- Drives the hollow input shaft of a robot's forearm reducer from a belt.
- Datum: end face of that shaft, distances outward.
- Shaft: Ø70 outside, Ø55 bore, six M3 threads on Ø62.5.
- A fixed cable sleeve, Ø53, passes through the middle and must not be touched.
- Belt: HTD 5M, 78 teeth, 9 wide, middle at 10. The motor's pulley has 26 teeth, 101 away, and stops the belt from running outward only.
- Torque 2.6 N m at the pulley, up to 2,450 rpm, both ways.
- Room: it goes in through a Ø112 mouth; a fixed plate stands at 31.
- Closed, dry space. 300 a year.

A 78-tooth belt at 101 mm from a 26-tooth pulley leaves 48 teeth here, Ø75.3 over the tips. The part is round and runs at 2,450 rpm, so it is turned from 6061 and anodised against belt wear.

A 3 mm recess fits over the Ø70 shaft end and centres it. The bore is Ø56, which leaves 1.5 mm round the fixed sleeve. Six M3 screws go right through: at 1.5 kN each, 6 × 1.5 × 0.15 × 31.25 mm = 42 N m of friction, far above 2.6, so no key is needed. The ring is thin there, with about 1.5 mm between screw hole and bore and 2.5 mm between screw hole and tooth root.

Only the shaft side has a flange, Ø83, because the motor's pulley stops the belt the other way. The open side lets the belt slip on, and lets the tooth gaps be milled from the end. Tooth tips are rounded to 0.5 mm to clear the belt's root fillets.

The model, in CadQuery:

```python
"""J4 hollow pulley. z points outward from the hub's end, which lies 3 mm behind the end face of the shaft: that face is at z = 3."""

from math import asin, cos, degrees, pi, radians, sin
import cadquery as cq

LEAD_IN = 0.5
CLEAR = {3: 3.4}

J4_INPUT = 70
J4_BORE = 55
BELT_PITCH = 5
BELT_LINE = 0.57
TOOTH_GAP, TOOTH_DEEP = 3.2, 2.2
TOOTH_ROUND = 0.5  # the tips clear the fillets at the roots of the belt's teeth

# From z = 0: hub, flange, teeth.
teeth = 48
bore = J4_BORE + 1
hub, hub_long = 78, 5
flange, flange_long = 83, 2
face = 13
outside = teeth * BELT_PITCH / pi - 2 * BELT_LINE
J4_WHEEL_RECESS = 3


def polar(r, angle, x=0, y=0):
    return x + r * cos(radians(angle)), y + r * sin(radians(angle))


def turn(point, angle):
    (x, y), c, s = point, cos(radians(angle)), sin(radians(angle))
    return x * c - y * s, x * s + y * c


def flipped(point):
    return point[0], -point[1]


def toothed_section(plane):
    """One pitch is a round tip, a gap with straight flanks and a round floor, another tip and a land."""
    rim, half, step = outside / 2, TOOTH_GAP / 2, 360 / teeth
    # From the middle of a gap to where the round of a tip ends.
    tip_angle = degrees(asin((half + TOOTH_ROUND) / (rim - TOOTH_ROUND)))
    centre = polar(rim - TOOTH_ROUND, tip_angle)
    tip, middle = polar(rim, tip_angle), polar(TOOTH_ROUND, -45, *centre)
    flank, root = (centre[0], half), (rim - TOOTH_DEEP + half, half)

    section = plane.moveTo(*flipped(tip))
    for k in range(teeth):
        a = step * k
        section = (
            section
            .threePointArc(turn(flipped(middle), a), turn(flipped(flank), a))
            .lineTo(*turn(flipped(root), a))
            .threePointArc(turn((rim - TOOTH_DEEP, 0), a), turn(root, a))
            .lineTo(*turn(flank, a))
            .threePointArc(turn(middle, a), turn(tip, a))
            .threePointArc(polar(rim, a + step / 2), polar(rim, a + step - tip_angle))
        )
    return section.close()


toothed = toothed_section(cq.Workplane("XY", origin=(0, 0, hub_long + flange_long))).extrude(face)

pulley = (
    cq.Workplane("XY")
    .circle(hub / 2).extrude(hub_long)
    .faces(">Z").workplane()
    .circle(flange / 2).extrude(flange_long)
    .union(toothed)
)

# bore, and the recess with its lead-in
pulley = pulley.faces(">Z").workplane().hole(bore)
pulley = pulley.faces("<Z").workplane().circle(J4_INPUT / 2).cutBlind(-J4_WHEEL_RECESS)
pulley = pulley.faces("<Z").edges(cq.selectors.RadiusNthSelector(0)).chamfer(LEAD_IN)

# screws
pulley = pulley.faces(">Z").workplane().polarArray(62.5 / 2, 0, 360, 6).hole(CLEAR[3])

result = pulley
```
